Sheets like this form the 108 mm high iron stack of a servo motor's stator.

- Frame: aluminium, bore 120 H7, shrunk on. Friction alone must hold 32 N m, also at 105 C, where the bore has grown 0.12 mm more than the steel.
- Rotor: 63.6 mm across, eight poles, up to 6,000 rpm, with 0.7 mm of air round it.
- Coils: twelve, evenly spaced, each 31 turns of 1.4 mm wire laid in neat layers by machine. A 0.25 mm liner goes round each coil side.
- End insulators: one 2.5 mm peg each, at radius 51 on the coil's centreline, enters the stack.
- Any weld must stay clear of the frame's bore.
- 1.3 million sheets a year.

Neat layers need open access to each tooth, which a closed ring does not give. So the sheet is a chain of twelve teeth, sheared apart through the yoke and joined at the rim by eleven hinges, each a 0.7 mm web outside a 1.5 mm hole. Opened flat, the tips stand about 16 mm apart; closed, the slot mouths are 3.5 mm. The twelfth joint is welded in a groove 3 mm wide, its floor 1 mm below the frame's bore.

At 1.3 million sheets a progressive die is the obvious tool. M400-50A at 0.5 mm keeps the stroke count down; thinner sheet would lose less at the 400 Hz of top speed.

The rim is 120.23 mm, held within 0.055 mm, so at least 0.14 mm of interference remains cold and 0.02 mm hot. The bore is 65 mm. Teeth are 10.5 mm wide, and copper fills about 45 % of the bare slot. Holes of 2.6 mm take the pegs.

The model, in CadQuery:

```python
"""Stator lamination."""

import math
import cadquery as cq

SLOTS, STATOR_OD, STATOR_BORE = 12, 120, 65
SHRINK_FIT = 0.23
SHEET_T = 0.5
TOOTH_W, TIP_BACK, YOKE_AT, SLOT_MOUTH, SLOT_R = 10.5, 34.5, 51.5, 3.5, 0.5
JOINT_W, HINGE_HOLE, HINGE_WEB, WELD_GROOVE = 0.02, 1.5, 0.7, (3, 1)  # the yoke is sheared between the teeth; the groove, wide and deep
PEG_HOLE = 2.6
PEG_AT = 51


def tan(degrees):
    return math.tan(math.radians(degrees))


def polar(radius, degrees):
    return radius * math.cos(math.radians(degrees)), radius * math.sin(math.radians(degrees))


SLOT_HALF = 180 / SLOTS


def slot_corners():
    """One flank of the slot on +x: the end of the tooth's tip, its root under the tip, its root in the yoke, and the slot's middle."""
    tip = (TIP_BACK * math.sin(math.radians(SLOT_HALF)) - SLOT_MOUTH / 2) / math.cos(math.radians(SLOT_HALF))
    on_tooth = [(TIP_BACK, tip), (TIP_BACK, TOOTH_W / 2), (YOKE_AT, TOOTH_W / 2), (YOKE_AT, YOKE_AT * tan(SLOT_HALF))]
    return [polar(math.hypot(x, y), math.degrees(math.atan2(y, x)) - SLOT_HALF) for x, y in on_tooth]


def slot_punch():
    """A slot with its mouth, as the punch cuts it."""
    tip, under, root, middle = slot_corners()
    flank = [(STATOR_BORE / 2 - 2, tip[1]), tip, under, root]
    return (
        cq.Workplane("XY")
        .polyline([*flank, middle, *[(x, -y) for x, y in flank[::-1]]])
        .close()
        .extrude(SHEET_T)
        .edges("|Z")
        .filter(lambda e: abs(e.Center().y) > SLOT_MOUTH)  # the roots, which lie outside the mouth
        .fillet(SLOT_R)
    )


HINGE_AT = (STATOR_OD + SHRINK_FIT - HINGE_HOLE) / 2 - HINGE_WEB
JOINTS = [SLOT_HALF + 360 / SLOTS * k for k in range(SLOTS)]  # the first is welded, the others are hinges


def joint(length):
    """The shear cut along +x."""
    return cq.Workplane("XY").rect(length, JOINT_W, centered=(False, True)).extrude(SHEET_T)


def weld_groove():
    """The notch in the rim on +x that sinks the closing weld below the frame's bore."""
    side, rim, floor = WELD_GROOVE[0] / 2, STATOR_OD / 2 + 1, STATOR_OD / 2 - WELD_GROOVE[1]
    return (
        cq.Workplane("XY")
        .polyline([(rim, side), (floor, side), (floor, -side), (rim, -side)])
        .close()
        .extrude(SHEET_T)
        .edges("|Z and <X")
        .fillet(SLOT_R)
    )


def make_stator_lamination():
    """Twelve tooth segments in a chain, hinged at the rim: the stack opens out flat for winding, and is closed and welded."""
    lamination = (
        cq.Workplane("XY")
        .circle((STATOR_OD + SHRINK_FIT) / 2)
        .circle(STATOR_BORE / 2)
        .polarArray(PEG_AT, 0, 360, SLOTS)
        .circle(PEG_HOLE / 2)
        .pushPoints([polar(HINGE_AT, a) for a in JOINTS[1:]])
        .circle(HINGE_HOLE / 2)
        .extrude(SHEET_T)
    )
    slot = slot_punch().union(joint(HINGE_AT))
    for angle in JOINTS:
        lamination = lamination.cut(slot.rotate((0, 0, 0), (0, 0, 1), angle))
    weld = weld_groove().union(joint(STATOR_OD))
    return lamination.cut(weld.rotate((0, 0, 0), (0, 0, 1), JOINTS[0]))


result = make_stator_lamination()
```
